Two of these lugs, one each side of a damper's top eye, hang a robot's coil-over from its frame rail; with four wheels that makes 800 a year, working in road spray. Taking the eye's axis as datum, the steel rail's upright outer face lies 29 mm inboard and the rail reaches from 1 mm below to 29 mm above, with 4 mm corner radii; the eye is 9 mm wide and 20 mm across, turns on a 10 mm shoulder screw, and has below it an 18 mm collar on the damper rod whose top is 11.5 mm under the axis. A kerb pushes the eye upward with 1.4 kN, shared by the pair, while the damper swings by less than 2 degrees.

Each lug takes 700 N at 29 mm from the rail, so 20 N m at its root. A flat plate welded edge-on to the rail does that without a bend. I laser-cut it from 5 mm S235.

The root edge runs from the rail's underside to 25 mm above the axis, where the rail's flat face ends and its corner begins. Counting only the 22 mm that touch flat steel, the stress is about 50 MPa.

From there the plate narrows to a rim 11 mm from the axis. That leaves 6 mm of steel round the hole and still clears the damper's collar by 0.5 mm, so the rim can't grow downward.

The 10 mm hole is cut undersize and reamed after welding, through both lugs at once. Welding heat would otherwise pull the two holes out of line and bind the screw.

The model, in CadQuery:

```python
"""Damper lug. Its origin is on the axis of the damper's top eye, in one face of the plate; x runs outward, y up."""

import cadquery as cq

LUG = 5
TUBE = 30
TUBE_R = 4
TRACK = 680
LOW_OUT = (-110, 157)
PIVOT = 10
DAMPER_LENGTH = 172
DAMPER_TOP = (LOW_OUT[0], LOW_OUT[1] + DAMPER_LENGTH)
RAIL_Y = 186
RAIL_Z = 343
RAIL_TOP, RAIL_FOOT, FRAME_HALF = RAIL_Z + TUBE / 2, RAIL_Z - TUBE / 2, RAIL_Y + TUBE / 2


root, rim = FRAME_HALF - TRACK / 2 - DAMPER_TOP[0], 11
foot, top = RAIL_FOOT - DAMPER_TOP[1], RAIL_TOP - DAMPER_TOP[1]
lug = (
    cq.Workplane("XY")
    .polyline([(root, foot), (-rim / 2, -rim), (rim, -rim), (rim, rim), (root, top - TUBE_R)])
    .close()
    .extrude(LUG)
)
for x, y, radius in [(-rim / 2, -rim, rim), (rim, -rim, rim - 1), (rim, rim, rim)]:
    lug = lug.edges("|Z").edges(cq.selectors.NearestToPointSelector((x, y, LUG / 2))).fillet(radius)

result = lug.faces(">Z").workplane(origin=(0, 0, LUG)).hole(PIVOT)
```
